In each of a robot vacuum's two wheel drives, the last gear turns the wheel's axle at 88 rpm, with 0.11 N m in steady use and 0.45 N m at peak; at two per robot that makes 200,000 a year. It is driven by a 12-tooth PA6 pinion of module 0.7, 20° pressure angle and +0.3 profile shift, 19.6 mm from the axle, and sits on a knurled steel seat of 7 mm diameter. Measured outboard from the gear case's inner face, the seat runs from 11.0 to 16.4 mm and the pinion's teeth from 9.9 to 16.6 mm, in a closed case whose wall is 16.7 mm from the axle.

The centre distance settles the count: 2 × 19.6 / 0.7 − 12 = 44 teeth. A −0.3 profile shift balances the pinion's +0.3. The tips then reach 15.9 mm radius, 0.8 mm inside the case.

I mould it in acetal, which runs well against a PA6 pinion. The face is 5 mm wide, from 11.2 to 16.2, so it stays on the seat and within the pinion's teeth. At peak torque the tooth force is 0.45 / 0.0154 = 29 N, and the root sees about 29 / (5 × 0.7 × 0.4) = 21 MPa, well below acetal's strength.

A solid disc would sink and pull the teeth out of round. A groove 1.5 mm deep in each face leaves a 2 mm web, close to the 2.1 mm under the teeth and the 2.5 mm of the hub.

The 6.92 mm bore presses onto the knurl, which carries the torque without a key. A small chamfer on the seat leads it on.

CAD program (CadQuery, mm):

```python
"""Output gear."""

from math import acos, cos, degrees, radians, sin, sqrt, tan
import cadquery as cq

OUTPUT_TEETH = 44
COARSE = 0.7
SHIFT = 0.3
BACKLASH = 0.14
AXLE_SEAT_D = 7


def polar(r, angle):
    return r * cos(radians(angle)), r * sin(radians(angle))


def slope(angle):
    return tan(radians(angle))


def turn(section):
    """Revolves a section of (r, z) about the Z axis."""
    return cq.Workplane("XZ").polyline(section).close().revolve(360, (0, 0, 0), (0, 1, 0))


def bore(d, z0, z1, lead=0.3):
    """A hole from its mouth at z0 up to z1, with a lead-in chamfer."""
    return turn([(0, z0), (d / 2 + lead, z0), (d / 2, z0 + lead), (d / 2, z1), (0, z1)])


def teeth(count, module, shift):
    """An involute spur gear of 20 degrees, with a tooth on +x."""
    pitch = module * count / 2
    base, tip, root = pitch * cos(radians(20)), pitch + module * (1 + shift), pitch - module * (1.25 - shift)
    involute = lambda r: degrees(sqrt(r * r / base / base - 1) - acos(base / r))
    half = lambda r: 90 / count + degrees((shift * module * slope(20) - BACKLASH / 4) / pitch) + involute(pitch) - involute(r)
    radii = (base, (base + tip) / 2, tip)
    profile = cq.Workplane("XY").moveTo(*polar(base, -half(base)))
    for k in range(count):
        a, b = 360 * k / count, 360 * (k + 1) / count
        up, down = [polar(r, a - half(r)) for r in radii], [polar(r, a + half(r)) for r in radii[::-1]]
        profile = (
            profile.threePointArc(up[1], up[2])
            .lineTo(*down[0])
            .threePointArc(down[1], down[2])
            .lineTo(*polar(root, a + half(base)))
            .lineTo(*polar(root, b - half(base)))
            .lineTo(*polar(base, b - half(base)))
        )
    return profile.close()


OUTPUT_FACES = (11.2, 16.2)


def make_output_gear():
    low, high = OUTPUT_FACES
    gear = teeth(OUTPUT_TEETH, COARSE, -SHIFT).extrude(high - low).translate((0, 0, low))
    for face, depth in ((low, 1.5), (high, -1.5)):
        gear = gear.cut(turn([(6, face), (12.2, face), (12, face + depth), (6.2, face + depth)]))
    return gear.cut(bore(AXLE_SEAT_D - 0.08, low, high))


result = make_output_gear()
```
